Before a laser cutter's welded cabinet goes onto its stand, it is set down on a bench or pallet. Nuts under its 2 mm floor would then take the weight and scratch. Two runners under the floor should carry it instead.

- Cabinet weldment: about 44 kg, so about 220 N on each runner.
- The floor's underside is flat and can be welded to.
- Runners lie front to back. Separate 1.2 mm plates close their ends, and the whole is flush with the cabinet's depth of 700 mm.
- Nuts stand 2 mm below the floor and come within 28 mm of a runner's centreline.
- Indoor use; the runners stay on for life and are visible from below.
- 800 a year.

A runner has to stand well clear of 2 mm nuts, spread 220 N and weigh little. A solid bar would do it, but a folded channel of 1.2 mm DC01 is far lighter and comes from the same sheet as the cabinet.

The channel is 45 mm wide, so its sides are 22.5 mm from the centreline and miss the nuts at 28 mm. It is 16 mm high, which leaves 14 mm under the nuts. Its closed face is the sole, so the cabinet rests on a flat strip and not on two sheet edges. The open side goes against the floor, where both flanges are welded and make a closed box that also stiffens the 2 mm floor.

Its length is 700 less two end plates of 1.2 mm, or 697.6 mm. Two plain bends are all the forming it needs.

The part in OpenSCAD (millimetres):

```openscad
// Skid. Underside up.

$fn = 96;

SHEET = 1.2;
DEPTH = 700;
SKID_WIDTH = 45;
SKID_HEIGHT = 16;

// A rectangle that hangs from y = 0, with its two top corners rounded.
module rounded_top(width, height, radius) {
    hull() {
        for (side = [-1, 1])
            translate([side * (width / 2 - radius), -radius])
                circle(r = radius);
        translate([-width / 2, -height])
            square([width, height - radius]);
    }
}

// The section of the bent sheet. The inside radius is one thickness.
module folded(width, height, thick = SHEET) {
    difference() {
        rounded_top(width, height, 2 * thick);
        translate([0, -thick])
            rounded_top(width - 2 * thick, height, thick);
    }
}

translate([0, DEPTH - SHEET, 0])
    rotate([90, 0, 0])
        linear_extrude(height = DEPTH - 2 * SHEET)
            folded(SKID_WIDTH, SKID_HEIGHT);
```
